- Drives a 1 mm round silicone belt from a small 3 V motor in a school model car.
- Datum: the motor's front face. The 2 mm knurled shaft ends at 10.8 mm. A bearing boss, 6.15 mm across, stands out to 2.2 mm.
- The belt's middle must run at 8.2 mm, set without a gauge during assembly.
- The driven pulley has a 42 mm pitch diameter, with its centre 33.4 mm away; the reduction is 7.5 to 1.
- A wheel turns past at 14.6 mm, so stay inside that.
- 3,500 rpm, 1.8 mN·m at stall.
- Yearly need: 20,000.

At 7.5 to 1 the pitch diameter is 42 / 7.5 = 5.6 mm. The cord sits in a 50° vee under a 7 mm rim, and about 1.1 mm of acetal remains between groove and bore.

The shaft itself is the gauge. The bore has a floor that meets the shaft's end at 10.8 mm, which puts the groove at 8.2 mm each time the pulley is pressed home. A 1 mm hole through the floor lets the trapped air out.

The bore is 1.94 mm, a 0.06 mm press. A 5 mm hub reaches 2.6 mm behind the rim and makes the bore 7.2 mm deep. It ends 1.4 mm clear of the motor's boss, and the outer end at 11.8 mm stays clear of the wheel. The piece is moulded, with two slides for the groove.

CAD program (build123d, mm):

```python
"""Motor pulley. About z, with the groove at z = 0; +z is outboard."""

import math
from build123d import *

DRAFT = 1
LEAD_IN = 0.3
MOTOR_Y = -17
SHAFT_D, SHAFT_L = 2, 10.8
BELT_D, BELT_Y = 1, -25.2
SMALL_PITCH_D, SMALL_D = 5.6, 7
PULLEY_W = 4
GROOVE_ANGLE, GROOVE_FLOOR = 25, 0.4  # half angle, width at the root
SMALL_BORE = SHAFT_D - 0.06  # pressed on the knurl of the motor's shaft
SMALL_HUB_D, SMALL_HUB_L = 5, 2.6
SMALL_END, SMALL_VENT = 1, 1  # the bore's floor, which stops on the shaft's end, and the hole in it


def lean(height, angle=DRAFT):
    """How far a drafted wall moves over a height."""
    return height * math.tan(math.radians(angle))


def groove(pitch_d, outside_d):
    """The outline of a vee in which the belt's cord lies on both flanks, from the rim at -z to the rim at +z."""
    apex = pitch_d / 2 - BELT_D / 2 / math.sin(math.radians(GROOVE_ANGLE))
    root = apex + GROOVE_FLOOR / 2 / math.tan(math.radians(GROOVE_ANGLE))
    mouth = lean(outside_d / 2 - apex, GROOVE_ANGLE)
    return [(outside_d / 2, -mouth), (root, -GROOVE_FLOOR / 2), (root, GROOVE_FLOOR / 2), (outside_d / 2, mouth)]


half, bore, floor = PULLEY_W / 2, SMALL_BORE / 2, SHAFT_L - MOTOR_Y + BELT_Y
inboard, end = -half - SMALL_HUB_L, floor + SMALL_END
with BuildPart() as pulley:
    with BuildSketch(Plane.XZ):
        Polygon((bore + LEAD_IN, inboard), (SMALL_HUB_D / 2, inboard), (SMALL_HUB_D / 2 + 0.1, -half), (SMALL_D / 2, -half),
                *groove(SMALL_PITCH_D, SMALL_D), (SMALL_D / 2, half), (SMALL_HUB_D / 2, half), (SMALL_HUB_D / 2 - LEAD_IN, end),
                (SMALL_VENT / 2, end), (SMALL_VENT / 2, floor), (bore, floor), (bore, inboard + LEAD_IN), align=None)
    revolve(axis=Axis.Z)

result = pulley.part
```
